- Joins the upper and lower skins behind the leading edge of a UAV's right wing and sets them flush with each other.
- It serves the span from the root to 599 mm, where the next length begins. The chord inside the skins falls from 352 mm at the root to 284 mm there.
- The skins are 0.9 mm polycarbonate and meet on the chord line with a 0.18 mm gap.
- Their inner faces, upper and lower height in per cent of chord: 1.2 and 0.9 at 0.4 per cent from the nose, 2.25 and 1.5 at 1.25, 3.6 and 2.1 at 3, 5.6 and 2.6 at 7.
- Ribs stand at 0, 150, 296, 382 and 585 mm. Their noses are set back 1.3 mm from the skins over the first 3.5 per cent of chord.
- Air pressure at the nose reaches 515 Pa.
- 100 pieces a year.

Two thin rims that meet edge to edge give almost no area for glue. A channel behind them gives each skin a lap of its own, and its outside works as a gauge that brings both skins level.

The channel follows the skins' inner faces with 0.15 mm for glue. The wall is 1 mm, which with a second 0.15 mm glue line fills the 1.3 mm left by the ribs. It reaches back 3.5 per cent of the chord, so the lap is about 12 mm deep at the root and 10 mm at the outer end.

The section shrinks steadily along the span, so an extrusion would not fit, and a bent strip would not hold the tight nose radius. Sintered PA12 gives the taper directly. The channel is widest at its open rear edge, so it slides onto the ribs' noses from ahead and need not be sprung. No paint is needed, since the skins cover it.

CAD program (FreeCAD, mm):

```python
"""Right inner nose."""

import math
import FreeCAD as App
import Part
from FreeCAD import Vector

BOND = 0.15
DRAFT = 3
ROOT_CHORD = 352
TIP_CHORD = 216
WING_L = 1204
TOP_SLOPE, FLAT_SLOPE = 11, 2
UPPER = ((0, 0), (0.004, 0.012), (0.0125, 0.0225), (0.03, 0.036), (0.07, 0.056), (0.15, 0.079), (0.3, 0.095), (0.42, 0.093), (0.56, 0.081),
         (0.7, 0.3 * math.tan(math.radians(TOP_SLOPE))))
LOWER = ((0, 0), (0.004, 0.009), (0.0125, 0.015), (0.03, 0.021), (0.07, 0.026), (0.14, 0.028), (0.25, 0.75 * math.tan(math.radians(FLAT_SLOPE))))
NOSE_STRIP = 0.035
NOSE_WALL = 1
NOSE_SPLIT = 599
AILERON_CHORD = 50
HINGE_GAP = 3
CUT_OUT = AILERON_CHORD + HINGE_GAP / 2


def tan(angle):
    return math.tan(math.radians(angle))


def spline(points, steps, start, end):
    """The cubic spline through points, with steps of parameter between them and the full end derivatives start and end."""
    slopes = [start] + [Vector() for _ in points[2:]] + [end]
    # the slopes that keep the curvature continuous, by iteration
    for _ in range(60):
        for i in range(1, len(points) - 1):
            h, k = steps[i - 1], steps[i]
            rise = (points[i] - points[i - 1]) * (3 * k / h) + (points[i + 1] - points[i]) * (3 * h / k)
            slopes[i] = (rise - slopes[i - 1] * k - slopes[i + 1] * h) * (1 / (2 * (h + k)))
    poles, knots = [points[0]], [0.0]
    for i, h in enumerate(steps):
        poles += [points[i] + slopes[i] * (h / 3), points[i + 1] - slopes[i + 1] * (h / 3)]
        knots.append(knots[-1] + h)
    poles.append(points[-1])
    curve = Part.BSplineCurve()
    curve.buildFromPolesMultsKnots(poles, [4] + [2] * (len(points) - 2) + [4], knots, False, 3)
    return curve


def flank(points, chord, wall, up, cut=0):
    """One side of an aerofoil, wall outside its points, from the nose to cut ahead of the trailing edge at the origin."""
    base = [Vector((x - 1) * chord, 0, up * z * chord) for x, z in points]
    nose, tail = Vector(tan(DRAFT), 0, up).normalize(), (base[-1] * -1).normalize()
    ways = [Vector(0, 0, up), *(((b - a).normalize() + (c - b).normalize()).normalize() for a, b, c in zip(base, base[1:], base[2:])), tail]
    moved = [p + Vector(-w.z, 0, w.x) * (up * wall) for p, w in zip(base, ways)]
    steps = [math.dist(a, b) for a, b in zip(points, points[1:])]
    end = Vector(-cut, 0, up * (cut * abs(tail.z) + wall) / tail.x)
    return [spline(moved, steps, nose * chord, tail * chord), Part.LineSegment(moved[-1], end)]


def foil(upper, lower, chord, wall, cut):
    top, bottom = flank(upper, chord, wall, 1, cut), flank(lower, chord, wall, -1, cut)
    curves = [*top, Part.LineSegment(top[1].EndPoint, bottom[1].EndPoint), *bottom[::-1]]
    return Part.Wire([c.toShape() for c in curves])


def chord(s):
    return ROOT_CHORD + (TIP_CHORD - ROOT_CHORD) * s / WING_L


span = (0, NOSE_SPLIT)


def body(wall, ends):
    return Part.makeLoft([foil(UPPER, LOWER, chord(s), wall, CUT_OUT).translated(Vector(0, s, 0)) for s in ends], True, True)


edge = (NOSE_STRIP - 1) * ROOT_CHORD
tip_edge = (NOSE_STRIP - 1) * TIP_CHORD
strip = body(-BOND, span).cut(body(-BOND - NOSE_WALL, (span[0] - 1, span[1] + 1)))

# all that lies ahead of the strip's rear edge
front = Part.Face(Part.makePolygon([
    Vector(2 * edge - tip_edge, -WING_L, -100),
    Vector(tip_edge, WING_L, -100),
    Vector(-2 * ROOT_CHORD, WING_L, -100),
    Vector(-2 * ROOT_CHORD, -WING_L, -100),
    Vector(2 * edge - tip_edge, -WING_L, -100),
])).extrude(Vector(0, 0, 200))

result = strip.common(front)
Part.show(result)
```
